- The top cap of a hospital disinfection tower, over the radar detectors and radio aerial.
- 60 GHz radar and 915 MHz radio must both pass through it.
- Datum: the tower's axis and the ledge of the metal collar on which it stands. The collar surrounds it with a 158 mm bore radius, 15 mm high above the ledge.
- A sponge ring on the ledge is 1.5 mm thick when free and 1.1 mm when squeezed.
- Four M4 screws come in radially at 45°, 135°, 225° and 315°, 9 mm above the ledge. Their tips end at radius 151.5 mm.
- Inside, the detectors reach radius 129 mm at 84 mm above the ledge. The aerial stands at radius 76 mm and reaches 87 mm.
- Wiped daily; no direct lamp light, only reflected UV-C. Liquid must run off.
- 250 a year.

Radar and radio rule out metal, and run-off asks for a top without flats. I drape tinted acrylic over a polished tool into a half ball with a short skirt. One tool is enough for 250 a year. The skirt has 3° of draft so that it lifts off.

An outer radius of 156 mm nearly fills the collar and clears the detectors' corners by about 4 mm inside the 2.8 mm wall. The dome ends 166 mm above the ledge.

Acrylic moves with heat: 0.00007 x 313 mm x 30 K is 0.7 mm across. The skirt therefore keeps over 1 mm to the collar all round and is not clamped. The screws' tips act as pins in four 5.5 mm holes. These are centred 0.75 mm above the screws, so the tips bear on the lower edges and hold the rim down on the sponge.

Left open, the gap between skirt and collar would catch what runs down the dome, as it has no drain. The four holes begin 7 mm above the ledge, so about 8 ml in the gap would reach them and leak in onto the wiring. Once the dome is screwed in, the top 2 mm of the gap is therefore filled all round with neutral-cure silicone, flush with the collar's rim, so that liquid runs off over it. The gap is about 2 mm wide there, so the soft bead can follow the 0.35 mm that each side moves; it is cut when the dome comes off, and laid anew when the dome is back.

The model, in FreeCAD:

```python
"""Dome."""

import math
import FreeCAD as App
import Part
from FreeCAD import Vector

LEDGE_Z = 1484
DOME_SCREW_ANGLES = (45, 135, 225, 315)
HEIGHT, DOME_R, DOME_WALL, DOME_DRAFT, DOME_SCREW_Z = 1650, 156, 2.8, 3, 1493
SEAL_GAP = 1.1
DOME_RIM, DOME_HOLE_Z = LEDGE_Z + SEAL_GAP, DOME_SCREW_Z + 0.75  # the screws' tips bear on the lower edges of the holes
CLEAR = {3: 3.4, 4: 4.5, 5: 5.5, 6: 6.6, 8: 9}  # clearance holes


def polar(r, angle, z=0):
    return Vector(r * math.cos(math.radians(angle)), r * math.sin(math.radians(angle)), z)


def dome_body(wall):
    """A half ball with a drafted skirt, about the ball's centre."""
    r, rim, draft = DOME_R - wall, DOME_RIM - (HEIGHT - DOME_R), math.radians(DOME_DRAFT)
    middle = (draft + math.pi / 2) / 2
    start = Vector(r * math.cos(draft), 0, r * math.sin(draft))
    top = Vector(0, 0, r)
    crown = Part.Arc(start, Vector(r * math.cos(middle), 0, r * math.sin(middle)), top).toShape()
    skirt = Part.makePolygon([
        top,
        Vector(0, 0, rim),
        Vector(r / math.cos(draft) - rim * math.tan(draft), 0, rim),
        start,
    ])
    profile = Part.Face(Part.Wire([crown] + skirt.Edges))
    return profile.revolve(Vector(0, 0, 0), Vector(0, 0, 1), 360)


dome = dome_body(0).cut(dome_body(DOME_WALL))

# silicone in the top of the gap to the collar, laid after the screws, keeps liquid from these holes
holes = [
    Part.makeCylinder(
        CLEAR[5] / 2,  # the screws' tips are pins in these holes, so that the acrylic can swell
        6 * DOME_WALL,
        polar(DOME_R - 3 * DOME_WALL, a, DOME_HOLE_Z - (HEIGHT - DOME_R)),
        polar(1, a),
    )
    for a in DOME_SCREW_ANGLES
]
dome = dome.cut(holes)

result = dome
Part.show(result)
```
